Between the elbow and the turning forearm of a boxing robot's left arm sits one link.

Datum: elbow axis; x along the forearm, y outward, z up.
- Elbow drive's output: y -28, looking inward.
- Forearm drive's output: x 90, z -10, axis along x, looking back at the elbow. Its screws can be reached only from the elbow's end.
- Both outputs: pilot 11, six M3 on a 19 circle, five 2.5 mm pins on 21, standing 3.2 high.
- The upper arm ends in a round boss of radius 35 about the elbow axis, out to y -27. The elbow bends from -60 to 120°.
- The forearm's shell turns round the link from x 52 on. Its mouth has an inner radius of 19.
- A 4 mm cable runs from the centre of one output to the other and must stay hidden.
- A cap covers screws and cable at the elbow's hub. Its rim rests at y -41.5, and its spigot is pressed into a bore of 32, 1.5 deep.
- A clip with a foot of 8 x 6 holds the cable on its way into the link. It is glued on at x 44.5, y -19, z -3, facing the elbow.

Each drive peaks at 25 N m. Indoors. 400 a year.

The link has to pass round the upper arm's boss on one side only, then continue on the forearm's axis. That gives a cheek that runs into a tube, with a hidden way for the cable: a shape for investment casting, in A356 aged to T6, with both seats machined.

The tube is 33 outside, which leaves 2.5 mm inside the shell's mouth. Its bore is 26, because the six screw heads of 5.5 on a 19 circle span 24.5 and must pass through with their driver. A floor 7 thick takes the forearm drive. Bending by 25 N m gives 25,000 / 2,170 mm³ = 12 MPa in the full tube. The open cheek sees far more: I estimate 144 MPa, against 185 at yield.

At the elbow the hub is 4 mm thick at the bottom of a 30 mm recess, which holds screw heads and cable. Each pin presses with 25 / (5 x 0.0105) = 476 N, or 60 MPa on 2.5 x 3.2 mm. From the recess a channel leads the cable along the cheek, through a slot and into the tube.

The model, in FreeCAD:

```python
"""Left elbow link."""

import math
import FreeCAD as App
import Part
from FreeCAD import Vector

ELBOW_FACE = 28
ELBOW_R = 35
WRIST_ALONG, WRIST_DOWN = 90, 10  # forearm roll output from the elbow, inside the forearm's shell

RUN = 1  # gap between two links
PLATE = 4  # thickness of the links' plates on a drive's output
WEB = PLATE + 3  # a flat plate that carries a whole limb is this much thicker than a ribbed one
PILOT = 11
OUTPUT = (3, 19, 6)  # thread, circle, count
SCREW_HOLE = 3.4
PIN = (2.5, 21)  # diameter and circle of the five that carry the torque
ELBOW_LINK = ((-24, -24, 24, 41, 4), (15, -27, 20, 41, 4), (36, -28.5, 10, 40, 3.6), (44, -28, 8.5, 37, 3.2), (51, -27.5, 7.5, 29, 2.8))
ELBOW_LINK_START = (24, 4)
DRAFT, PIN_DRAFT = 1.5, 0.6
SUNK_HEAD = 2.24  # ISO 10642, in diameters
X, Y, Z = Vector(1, 0, 0), Vector(0, 1, 0), Vector(0, 0, 1)
HUB_CAP_SEAT = 1.5
CHEEK_HIGH = 13.5  # from an output face to its hub cap
CABLE_WAY = 8


def facing(point, normal, x_dir):
    """A place whose z points along the normal."""
    return App.Placement(Vector(*point), App.Rotation(x_dir, normal.cross(x_dir), normal, "ZXY"))


def pos(x, y, z):
    return App.Placement(Vector(x, y, z), App.Rotation())


def polar(r, angle):
    return r * math.cos(math.radians(angle)), r * math.sin(math.radians(angle))


def circle_of(diameter, count, z=0, start=None):
    """Places on a bolt circle, symmetric about x."""
    return [pos(*polar(diameter / 2, (180 / count if start is None else start) + k * 360 / count), z) for k in range(count)]


FLIP = App.Placement(Vector(), App.Rotation(X, 180))


def rod(at, d, z0, z1):
    """A round bar along the z of a place."""
    return Part.makeCylinder(d / 2, z1 - z0, Vector(0, 0, z0)).transformed(at.toMatrix())


def block(x0, x1, y0, y1, z0, z1):
    return Part.makeBox(x1 - x0, y1 - y0, z1 - z0, Vector(x0, y0, z0))


def prism(corners, along):
    """An outline drawn along a vector."""
    return Part.Face(Part.makePolygon([*corners, corners[0]])).extrude(along)


def spline(points, first, last):
    """A cubic curve through points at parameters 0, 1, 2 and so on, with its derivatives at both ends."""
    a, b = points[0] + first * (1 / 3), points[-1] - last * (1 / 3)
    inner = [p * 12 for p in points[1:-1]]
    inner[0] = inner[0] - a * 3
    inner[-1] = inner[-1] - b * 3
    count = len(inner)
    diagonal = [7, *[8] * (count - 2), 7]
    for i in range(1, count):
        f = 2 / diagonal[i - 1]
        diagonal[i] -= 2 * f
        inner[i] = inner[i] - inner[i - 1] * f
    inner[-1] = inner[-1] * (1 / diagonal[-1])
    for i in range(count - 2, -1, -1):
        inner[i] = (inner[i] - inner[i + 1] * 2) * (1 / diagonal[i])
    curve = Part.BSplineCurve()
    curve.buildFromPolesMultsKnots([points[0], a, *inner, b, points[-1]], [4, *[1] * count, 4],
                                   [float(k) for k in range(count + 2)], False, 3)
    return curve


def arch(row, slope, rake):
    """Half a section of a skin; rake gives the skin's ends their draft."""
    x, y0, y1, high, n = row
    y, half_width, power = (y0 + y1) / 2, (y1 - y0) / 2, 2 / n
    lean, fine = min(slope * high, 0.6 * half_width), []
    for k in range(401):
        c = math.cos(k * math.pi / 400)
        rise = math.sin(k * math.pi / 400) ** power if 0 < k < 400 else 0
        fine.append(Vector(x + rake * high * rise, -high * rise, y + (half_width - lean * rise) * math.copysign(abs(c) ** power, c)))
    run = [0]
    for a, b in zip(fine, fine[1:]):
        run.append(run[-1] + a.distanceToPoint(b))
    between, i = [], 0
    for k in range(1, 12):
        s = run[-1] * k / 12
        while run[i + 1] <= s:
            i += 1
        between.append(fine[i] + (fine[i + 1] - fine[i]) * ((s - run[i]) / (run[i + 1] - run[i])))
    ways = [Vector(way * rake * high, -way * high, -lean).normalize() * (run[-1] / 12) for way in (1, -1)]
    curve = spline([fine[0], *between, fine[-1]], *ways)
    return Part.Wire([curve.toShape(), Part.makeLine(fine[-1], fine[0])])


def rounded(row, depth, fullness):
    """Rows that close an end over that depth."""
    x, y0, y1, high, n = row
    y, out = (y0 + y1) / 2, []
    for f in (0.12, 0.2, 0.3, 0.4, 0.5, 0.6, 0.7, 0.8, 0.87, 0.93, 0.97, 0.99, 1):
        rise = min((1 - (1 - f * f) ** (fullness / 2)) ** (1 / fullness), 1 - 1.3 * (1 - f) ** 4)
        out.append((x + depth * (1 - math.sqrt(1 - f * f)), y + (y0 - y) * f, y + (y1 - y) * f, high * rise, n))
    return out


def even(rows):
    """Rows at even steps, on curves through the given ones that never overshoot them."""
    steps = [math.hypot(b[0] - a[0], max(abs(v - u) for u, v in zip(a[1:4], b[1:4]))) for a, b in zip(rows, rows[1:])]
    rates = [[(v - u) / h for u, v in zip(a, b)] for a, b, h in zip(rows, rows[1:], steps)]
    slopes = [rates[0], *([2 * p * q / (p + q) if p * q > 0 else 0 for p, q in zip(a, b)] for a, b in zip(rates, rates[1:])), rates[-1]]
    out, count = [], min(max(round(sum(steps) / 12), 14), 32)
    for i in range(count):
        s, k = i * sum(steps) / (count - 1), 0
        while k < len(steps) - 1 and s > steps[k]:
            s, k = s - steps[k], k + 1
        t, h = s / steps[k], steps[k]
        out.append([(1 + 2 * t) * (1 - t) ** 2 * a + t * (1 - t) ** 2 * h * p + t * t * (3 - 2 * t) * b + t * t * (t - 1) * h * q
                    for a, b, p, q in zip(rows[k], rows[k + 1], slopes[k], slopes[k + 1])])
    return out


def rate(rows, k, i):
    before, after = rows[max(k - 1, 0)], rows[min(k + 1, len(rows) - 1)]
    return (after[i] - before[i]) / (after[0] - before[0])


def half(skin, start):
    """The solid under a skin on one side of its parting."""
    rows = even([*rounded(skin[0], *start), *skin[1:]])
    slopes = [math.tan(math.radians(DRAFT)) * min(math.hypot(1, max(abs(rate(rows, k, 1)), abs(rate(rows, k, 2)))), 4) for k in range(len(rows))]
    rakes = [math.tan(math.radians(PIN_DRAFT)) * (1 - 2 * k / (len(rows) - 1)) for k in range(len(rows))]
    sections = [arch(r, slope, rake) for r, slope, rake in zip(rows, slopes, rakes)]
    return Part.makeLoft(sections, True, False, False, 8)


def turned(at, section):
    """A round cut from half its section, as (r, z)."""
    points = [Vector(r, 0, z) for r, z in section]
    face = Part.Face(Part.makePolygon([*points, points[0]]))
    return face.revolve(Vector(), Z, 360).transformed(at.toMatrix())


def bore(at, d, depth):
    """A round cut with a small chamfer at its mouth."""
    r = d / 2
    return turned(at, [(0, 0.2), (r + 0.5, 0.2), (r, -0.3), (r, -depth), (0, -depth)])


def sink(at, d, depth):
    head, hole = SUNK_HEAD * d / 2, SCREW_HOLE / 2
    return turned(at, [(0, 0.2), (head + 0.2, 0.2), (hole, hole - head), (hole, -depth - 0.2), (0, -depth - 0.2)])


def output_pins():
    """Between the screws; the cable leaves over the sixth place."""
    return circle_of(PIN[1], OUTPUT[2], start=180)[1:]


def hub_cuts(at, thick, sunk=True):
    """A link's seat on a drive's output: pilot bore, five pin holes and six screws."""
    under = at * FLIP
    if sunk:
        screws = [sink(at * hole, OUTPUT[0], thick) for hole in circle_of(OUTPUT[1], OUTPUT[2], thick)]
    else:
        screws = [rod(at * hole, SCREW_HOLE, -0.2, thick + 0.2) for hole in circle_of(OUTPUT[1], OUTPUT[2])]
    pins = [bore(under * pin, PIN[0], thick + 0.2) for pin in output_pins()]
    return [bore(under, PILOT, thick + 0.2), *pins, *screws]


def cheek(at, high, wide=CABLE_WAY):
    """A cheek's hub: its boss, the recess for screws and cable, the cable's way out toward -x, and the cuts."""
    across = OUTPUT[1] + 3 * OUTPUT[0] + 2
    gap = block(-across / 2 - 8, 2.5 - across / 2, -wide / 2, wide / 2, -5, high - 2.7).transformed(at.toMatrix())
    cuts = [*hub_cuts(at, PLATE), bore(at * pos(0, 0, high), across + 2, HUB_CAP_SEAT)]
    return rod(at, across + 7, 0, high), rod(at, across, PLATE, 40), gap, cuts


ELBOW_HUB = facing((0, -ELBOW_FACE, 0), -Y, -X)
WRIST_HUB = facing((WRIST_ALONG, 0, -WRIST_DOWN), -X, Y)
ELBOW_NECK = (33, 26, 41)  # the link's tube, which the forearm's shell turns round: outside, bore, and where it starts
ELBOW_SADDLE = Vector(44.5, -19, -3)
ELBOW_WAY = ((22, -38.5), (34, -36.5), (39, -33), (40.8, -29))  # x and y of the floor of the cable's channel


def elbow_bore(start):
    """The neck's bore and the cable's slot into it; a slide of the wax die forms them."""
    x, z = ELBOW_SADDLE.x, ELBOW_SADDLE.z
    return [rod(WRIST_HUB, ELBOW_NECK[1], WEB, WRIST_ALONG - start), block(start, x, RUN - ELBOW_FACE, 2, z - 5, z + 4.5)]


def swing(y0, y1):
    start = ELBOW_NECK[2]
    corners = [(20, -40), (44, -40), (43.5, -23), (start, -10), (start, 7.5), (46, 11), (20, 30)]
    return [rod(facing((0, 0, 0), Y, -X), 2 * ELBOW_R + 3, y0, y1), prism([Vector(x, y0, z) for x, z in corners], Y * (y1 - y0))]


def elbow_link():
    boss, recess, gap, cuts = cheek(ELBOW_HUB, CHEEK_HIGH)
    seat = ELBOW_SADDLE
    neck = rod(WRIST_HUB, ELBOW_NECK[0], 0, WRIST_ALONG - ELBOW_R).cut(swing(-30, 30))
    outside = half(ELBOW_LINK, ELBOW_LINK_START).multiFuse([boss, neck]).removeSplitter()
    outside = outside.cut([recess, *elbow_bore(-40)])
    way = [*ELBOW_WAY, (ELBOW_WAY[-1][0], seat.y), (ELBOW_WAY[0][0], seat.y)]
    channel = prism([Vector(x, y, seat.z - 5) for x, y in way], Z * 9.5)
    blank = outside.cut([*swing(-ELBOW_FACE, 1), channel, gap]).removeSplitter()
    return blank.cut([*cuts, *hub_cuts(WRIST_HUB, WEB, sunk=False)]).removeSplitter()


result = elbow_link()
Part.show(result)
```
